A spring balancer also limits its arm's travel, and this spacer passes the stopping force from the piston to a ring buffer. Both sit on the piston rod, which is 59.9 mm across. The buffer is 100 outside, 58.5 inside and 80 long, and has a steel disc on the spacer's side. Contact with the end wall must begin when the piston's face is 372 mm from that wall. The inner spring leaves a clear bore of 112 mm round everything. At the stop, the drive's peak of 7.7 kN m acts on two balancers at a lever of 240 mm, which gives 16 kN each. Make 2,000 a year, for a dry, enclosed place.

The length follows directly: 372 less the buffer's 80 is 292 mm.

For the section I take honed cylinder tube of S355, 70 outside and 60 H8 inside. Plain drawn tube can be some 0.3 mm off in the bore, and might not pass over the rod. The honed tube slides over it with 0.1 to 0.15 of play, so the rod keeps it straight. It also stays 21 mm clear of the spring all round. Its area is 1,021 mm², so 16 kN makes 16 MPa. A thinner wall would carry that too, but 5 mm gives a broad ring against the buffer's disc.

The tube only needs cutting, facing square and 0.5 mm chamfers, which keep its edges from scoring the rod. It is trapped between piston and buffer and has no fastening of its own. Blackening is enough inside the balancer.

CAD program (CadQuery, mm):

```python
"""Stop tube. z runs along the piston rod from its foot: the buffer's disc lies at 358, the piston's face at 650."""

import cadquery as cq

PISTON_ROD, PISTON = 672, 22
STOP_TUBE_LENGTH = 292
STOP_TUBE_END = PISTON_ROD - PISTON - STOP_TUBE_LENGTH

outer, inner = 70, 60  # diameters
edge = 0.5  # chamfer

result = (
    cq.Workplane("XY", origin=(0, 0, STOP_TUBE_END))
    .circle(outer / 2)
    .circle(inner / 2)
    .extrude(STOP_TUBE_LENGTH)
    .faces("<Z or >Z")
    .edges()
    .chamfer(edge)
)
```
